Inside a water-cooled laboratory instrument, a wall must keep spray from a leaking 2 bar hose off the mains parts beside it. It stands on a flat aluminium base plate that may be drilled and tapped. Take the wall's wet face as x = 0 and the back of an existing cross wall as y = 0. The rear panel is at y = 256 mm and ends 166 mm above the plate; over it the cover's back wall stands 5 to 6 mm further out. The cover's underside is 206 mm above the plate, and rises by 10 mm within the last 20 mm of the wall at the rear. A flow switch comes to within 19 mm on the wet side, and a transformer to within 5 mm on the dry side. Leads must be able to pass over the top. The joints to plate and cross wall may be sealed with compound. 60 are needed a year.

The wall carries only its own weight and the push of a water jet, so thin sheet is enough. I choose 1.52 mm 5052 aluminium, cut by laser and folded once. It needs no coating on the wet side and bends safely round an inner radius equal to its thickness.

The wall is 254 mm long, which leaves about 2 mm to the rear panel. At 190 mm high it leaves 16 mm under the cover for leads.

The sheet alone doesn't keep spray off the mains parts: it leaves gaps 2 to 8 mm wide behind it and 16 to 26 mm high over it. I therefore ask the designers of the rear panel and the cover for strips of soft closed-cell silicone foam, 15 mm wide and 4 mm thicker than the gap that each closes: 6 mm on the rear panel, 12 mm on the cover's back wall, and 20 mm under the cover, growing to 30 mm at the rear. They are glued on with silicone adhesive, in line with the wall, so that its edges sink 4 mm into them. The leads are pressed into the foam, and where they cross, slit rubber edging on the wall's top keeps the sheet from cutting them.

The foot turns towards the wet side, because the transformer leaves only 3.5 mm on the other. It reaches 18 mm from the wall's face, 1 mm short of the flow switch, and gives the sealant a broad bed. Two 4.5 mm holes, 20 mm from the ends, take M4 screws. Their centres lie 10 mm from the wall, where a key has room.

The part in FreeCAD (millimetres):

```python
"""Side partition."""

import math
import FreeCAD as App
import Part
from FreeCAD import Vector

PANEL_SHEET = 1.52
PARTITION_H, PARTITION_FLANGE, SIDE_PARTITION_L = 190, 18, 254
CLEARANCE = {4: 4.5}


def bend(centre, radius):
    """The arc from the flange up to the wall."""
    middle = Vector(math.sqrt(0.5), 0, -math.sqrt(0.5))
    return Part.Arc(centre + Vector(0, 0, -radius), centre + middle * radius, centre + Vector(radius, 0, 0)).toShape()


# Its rear and top edges sink 4 into foam strips on the rear panel and the cover
centre = Vector(-PANEL_SHEET, 0, 2 * PANEL_SHEET)
outer = bend(centre, 2 * PANEL_SHEET)
inner = bend(centre, PANEL_SHEET)
flange = Part.makePolygon([
    Vector(-PANEL_SHEET, 0, PANEL_SHEET),
    Vector(-PARTITION_FLANGE, 0, PANEL_SHEET),
    Vector(-PARTITION_FLANGE, 0, 0),
    Vector(-PANEL_SHEET, 0, 0),
])
wall = Part.makePolygon([
    Vector(PANEL_SHEET, 0, 2 * PANEL_SHEET),
    Vector(PANEL_SHEET, 0, PARTITION_H),
    Vector(0, 0, PARTITION_H),
    Vector(0, 0, 2 * PANEL_SHEET),
])
section = Part.Wire(flange.Edges + [outer] + wall.Edges + [inner])
partition = Part.Face(section).extrude(Vector(0, SIDE_PARTITION_L, 0))

# Clearance holes
holes = [Part.makeCylinder(CLEARANCE[4] / 2, 12, Vector(-10, y, PANEL_SHEET - 12))
         for y in (20, SIDE_PARTITION_L - 20)]
partition = partition.cut(holes)

result = partition
Part.show(result)
```
